- The camera gimbal of a drone hangs from this piece, which itself hangs on four vibration isolators.
- Datum: its centre, with +y to the rear.
- Isolator brackets, 12 mm wide, stand on top at -30°, 60°, 150° and 240° from +x. Each has M3 threads at 77.5 and 86 mm radius.
- The gimbal's arm meets it from below: 26 mm wide, from y = 2 to 42, with M3 threads at (±8, 15) and (±8, 35). Leads enter that arm through a grommet for an 8 mm hole at (0, 30).
- A control board, 40 mm square, stands above the middle on a 30.5 mm square of M3 standoffs, under a 46 mm square cover.
- Screws with 8 mm shanks pass at (±48, ±48) and must stay clear while it sways.
- Load: 75 N upward at 100 mm radius on each bracket, in a hard landing.
- 60 a year; low mass matters.

All neighbours meet it on two parallel faces, so a flat cross will do: 6061-T6 sheet, laser-cut. Board standoffs are clinched into drilled holes.

Bending grows toward the centre, and the arms widen with it, from 10 mm at their ends to a nominal 30 mm in the middle. That also leaves the four screw shanks free. Where an arm leaves the central square, 28 mm out, it is 24 mm wide. There the stress is 75 × 72 / (24 × 3² / 6) = 150 MPa. The isolators' own stiffness may raise that to an estimated 200 MPa, against a yield of 240 MPa. This margin is thin and needs a drop test. Sheet of 2 mm would reach 340 MPa and stay bent.

The centre is a 48 mm square under the board's cover, with a 28 mm wide tail over the gimbal's arm.

CAD program (CadQuery, mm):

```python
"""Isolator plate. The cross that hangs on the isolators and carries the hanger and the controller. Its arms taper with their bending moment."""

import math
import cadquery as cq

M3_CLEAR = 3.4
CLINCH_HOLE = 4.2
ISOLATOR_BEARING = -30
CROSS_Z, CROSS_T, CROSS_R, CROSS_ARM = 215, 3, 92, 10
CROSS_ROOT = 30  # the arms widen to this at the centre
BRACKET_SCREWS = (77.5, 86)
CONTROL_SQUARE = 30.5
COVER_SIZE = 46
HANGER = ((CROSS_Z, 2, 42), (204, 16, 53), (186, 39, 75), (166, 61, 97), (150, 74, 110), (140, 79, 114.5))  # z, front, back
HANGER_WIDTH = 26
HANGER_SCREWS = [(x, y) for x in (-8, 8) for y in (15, 35)]
HANGER_BORE = 8
HANGER_BORE_Y = 30


def polar(r, degrees):
    return r * math.cos(math.radians(degrees)), r * math.sin(math.radians(degrees))


def square(side):
    return [(x * side / 2, y * side / 2) for x, y in ((1, 1), (-1, 1), (-1, -1), (1, -1))]


ISOLATOR_BEARINGS = [ISOLATOR_BEARING + 90 * k for k in range(4)]
BRACKET_HOLES = [polar(r, a) for a in ISOLATOR_BEARINGS for r in BRACKET_SCREWS]

arm = (
    cq.Workplane("XY")
    .polyline([(CROSS_R, CROSS_ARM / 2), (0, CROSS_ROOT / 2), (-CROSS_R, CROSS_ARM / 2), (-CROSS_R, -CROSS_ARM / 2), (0, -CROSS_ROOT / 2), (CROSS_R, -CROSS_ARM / 2)])
    .close()
    .extrude(CROSS_T)
)

plate = cq.Workplane("XY").rect(COVER_SIZE + 2, COVER_SIZE + 2).extrude(CROSS_T)
for a in ISOLATOR_BEARINGS[:2]:
    plate = plate.union(arm.rotate((0, 0, 0), (0, 0, 1), a))
plate = plate.union(
    cq.Workplane("XY").box(HANGER_WIDTH + 2, HANGER[0][2] + 1, CROSS_T, centered=(True, False, False))
)
plate = plate.edges("|Z").fillet(1.5)

plate = (
    plate.faces(">Z")
    .workplane(origin=(0, 0, CROSS_T))
    .pushPoints(BRACKET_HOLES + HANGER_SCREWS)
    .hole(M3_CLEAR)
    .pushPoints(square(CONTROL_SQUARE))
    .hole(CLINCH_HOLE)
    .pushPoints([(0, HANGER_BORE_Y)])
    .hole(HANGER_BORE)
    .pushPoints([(0, -8)])
    .hole(18)
)

result = plate
```
